At one front corner of a portal, a post carries a beam, and a camera mast stands on the beam nearby. A single piece is to stiffen the corner and hold the mast. Sizes run from the corner's outer top edge.

- Post: 80 mm wide, slots for M8 nuts 20 and 60 mm in.
- Beam: 120 mm deep, slots 20, 60 and 100 mm down.
- Mast: 30 mm square tube, centre 520 mm in, standing on the beam with its front flush with the beam's. It rises 1,010 mm and carries 1 kg at the top.
- Corner moment: 460 N m when the carriage hits its end stop.
- 20 a year, for a dry hall.

Post, beam and mast share one front plane, so a flat plate reaches all three without a bend. It is 5 mm S235, laser-cut and powder coated.

Below the beam's top it is a gusset, 345 mm along the beam and 345 mm down the post. The post's screws are the harder loaded: their two rows stand 165 mm apart, so the corner moment loads each pair with 460 / 0.165 = 2.8 kN, or 1.4 kN per M8 screw. Tightened to 20 N m, each holds about 1.9 kN by friction.

Above the beam the plate slopes up from 25 mm at the post to 230 mm at the mast. Three M5 screws hold the tube at 65, 135 and 205 mm, so the mast is gripped over 140 mm instead of at its foot only. Two spare 9 mm holes sit close to the beam's top edge.

The model, in build123d:

```python
"""Mast gusset. Its origin lies on the corner's outer top edge, with x inward along the beam and y down the post, so the model stands upside down."""

from build123d import *

UP = Vector(0, 0, 1)
CUT = Mode.SUBTRACT
CLEAR = {3: 3.4, 4: 4.5, 5: 5.5, 6: 6.6, 8: 9, 10: 11, 12: 13.5}
POST = 80
BEAM_H = 120
FRAME_X = 1090
PLATE_T = 5
GUSSET_H = 345
MAST_GUSSET_W = 345
GUSSET_POST_ROWS = (160, 325)
MAST_X = -570
MAST_W = 30
BRACE_LOW, BRACE_HIGH, BRACE_FLAT = 25, 230, 50  # the sloping edge over the beam, and the flat at its top
BRACE_HOLES = [(108, -10), (138, -10)]
MAST_BOLTS = (65, 135, 205)


def at(point, up=UP, ahead=None):
    """The place whose z points up and whose x points ahead."""
    return Location(Plane(origin=point, x_dir=ahead, z_dir=up))


def boss(d, length, way, *starts, mode=Mode.ADD):
    with Locations(*[at(start, way) for start in starts]):
        Cylinder(d / 2, length, align=(Align.CENTER, Align.CENTER, Align.MIN), mode=mode)


def bore(d, depth, way, *mouths):
    boss(d, depth, way, *mouths, mode=CUT)


def prism(outline, length, plane=Plane.XY, radius=0, mode=Mode.ADD):
    with BuildSketch(plane) as sketch:
        Polygon(*outline, align=None)
        if radius:
            fillet(sketch.vertices(), radius)
    extrude(sketch.sketch, length, dir=plane.z_dir, mode=mode)


def gusset_holes(width):
    return [(u, v) for u in (20, 60) for v in GUSSET_POST_ROWS] + [(u, v) for u in (20, width - 17) for v in (20, BEAM_H - 20)]


mast = FRAME_X + MAST_X
edge = mast + MAST_W / 2
brace = [(0, -BRACE_LOW), (edge - BRACE_FLAT, -BRACE_HIGH), (edge, -BRACE_HIGH), (edge, 0)]
with BuildPart() as gusset:
    prism([*brace, (MAST_GUSSET_W, 0), (MAST_GUSSET_W, BEAM_H), (POST, GUSSET_H), (0, GUSSET_H)], PLATE_T, radius=3)
    bore(CLEAR[8], PLATE_T, UP, *gusset_holes(MAST_GUSSET_W), *BRACE_HOLES)
    bore(CLEAR[5], PLATE_T, UP, *[(mast, -z) for z in MAST_BOLTS])

result = gusset.part
```
